The front bearing of our servo motor needs a carrier that keeps its fit from 20 to 110 °C inside an aluminium end piece. Take the motor's mounting face as z = 0, output toward +z.

The bearing is a 6203 (17 × 40 × 12) from z = −8 to −20. Its outer ring must be fixed both ways, with a DIN 472 40 × 1.75 circlip behind it. It carries 533 N radially and up to 240 N toward the output. Ahead of it, leave a seat for an optional shaft seal, 35 mm outside and 5 wide, which must stay clear of a shaft circlip whose front face is at z = −7. The carrier's front end is level with the pilot's face at z = +2.

The aluminium boss round it is 55 mm across. Behind z = −13.5 the winding's insulation leaves 52 mm, and the rotor begins at z = −28. Yearly need: 3,000.

An aluminium seat of 40 mm would open by about 0.04 mm over 90 K against a steel bearing. A C45 ring grows with the bearing, so the fit stays.

It is turned from tube and cast into the end piece with 0.4 mm left in the bearing seat. The seats are bored afterwards, so casting distortion is cut away.

The outside is 48 mm, which leaves 4 mm of wall round the bearing. Toward the front it cones down to 44, and aluminium ahead of that cone stops the 240 N from pushing the ring out. A groove 3 wide and 1.2 deep keys it the other way and leaves 2.8 mm of wall there.

A lip 2.5 mm long with a 33 mm bore separates the two seats. The bearing rests on its rear side and the seal on its front, at z = −5.5, 1.5 mm clear of the shaft's circlip. Behind the circlip's 42.5 mm groove, 2.15 mm of steel remains to the end at z = −24.

The part in CadQuery (millimetres):

```python
"""Front bearing insert."""

import cadquery as cq

PILOT_H = 2
EDGE, ROOT_R = 0.5, 0.5  # lead-in chamfers, and the radius at turned shoulders
SEAL_BORE, SEAL_FLOOR_AT, INSERT_FACE_D = 35, -5.5, 44
FRONT_BEARING = (17, 24.4, 40, 12)  # bore, inner ring, outside, width
FRONT_LIP_BORE, FRONT_LIP_L = 33, 2.5
FRONT_BEARING_AT = SEAL_FLOOR_AT - FRONT_LIP_L
FRONT_SHOULDER_AT = FRONT_BEARING_AT - FRONT_BEARING[3]
FRONT_INSERT_D, FRONT_INSERT_L, FRONT_INSERT_NECK = 48, 26, 3.5  # the knurl on its outside, against turning in the aluminium, is not modelled
FRONT_KEYING = (-7, 3, 1.2)  # keying groove: front edge, width, depth
BORE_CLIP = (42.5, 1.85, 1.75, 3.9)  # DIN 472 40: groove diameter, groove width, thickness, ring width
SEAT_FREE = 0.01


def section(points):
    """Half of a round piece, from (radius, z) corners."""
    return cq.Workplane("XZ").polyline(points).close()


def ring(inner, outer, z0, z1):
    return section([(inner, z0), (outer, z0), (outer, z1), (inner, z1)]).revolve(360, (0, 0), (0, 1))


FRONT_INSERT_END = PILOT_H - FRONT_INSERT_L
FRONT_INSERT_SKIN = [(INSERT_FACE_D / 2, PILOT_H), (INSERT_FACE_D / 2, PILOT_H - FRONT_INSERT_NECK), (FRONT_INSERT_D / 2, PILOT_H - FRONT_INSERT_NECK - 2),
                     (FRONT_INSERT_D / 2, FRONT_INSERT_END + EDGE), (FRONT_INSERT_D / 2 - EDGE, FRONT_INSERT_END)]
FRONT_SEAT_R = (FRONT_BEARING[2] + SEAT_FREE) / 2
FRONT_SEAT = [(FRONT_SEAT_R + EDGE, FRONT_INSERT_END), (FRONT_SEAT_R, FRONT_INSERT_END + EDGE), (FRONT_SEAT_R, FRONT_BEARING_AT)]
SEAL_SEAT = [(SEAL_BORE / 2 + EDGE, PILOT_H), (SEAL_BORE / 2, PILOT_H - EDGE), (SEAL_BORE / 2, SEAL_FLOOR_AT)]


def keying(d, front, width, depth):
    return ring(d / 2 - depth, d / 2 + 1, front, front - width)


def front_insert_body():
    """The insert without its bore: the room that it takes in the die."""
    return (
        section([(0, PILOT_H), *FRONT_INSERT_SKIN, (0, FRONT_INSERT_END)])
        .revolve(360, (0, 0), (0, 1))
        .cut(keying(FRONT_INSERT_D, *FRONT_KEYING))
    )


def seat_room(seat, floor):
    """What a seat takes out of the insert, with the radius at its shoulder."""
    return (
        section([(0, seat[0][1]), *seat, (0, seat[-1][1])])
        .revolve(360, (0, 0), (0, 1))
        .faces(floor).edges().fillet(ROOT_R)
    )


result = (
    front_insert_body()
    .cut(ring(0, FRONT_LIP_BORE / 2, FRONT_INSERT_END, PILOT_H))
    .cut(seat_room(FRONT_SEAT, ">Z"))
    .cut(seat_room(SEAL_SEAT, "<Z"))
    .cut(ring(0, BORE_CLIP[0] / 2, FRONT_SHOULDER_AT, FRONT_SHOULDER_AT - BORE_CLIP[1]))
)
```
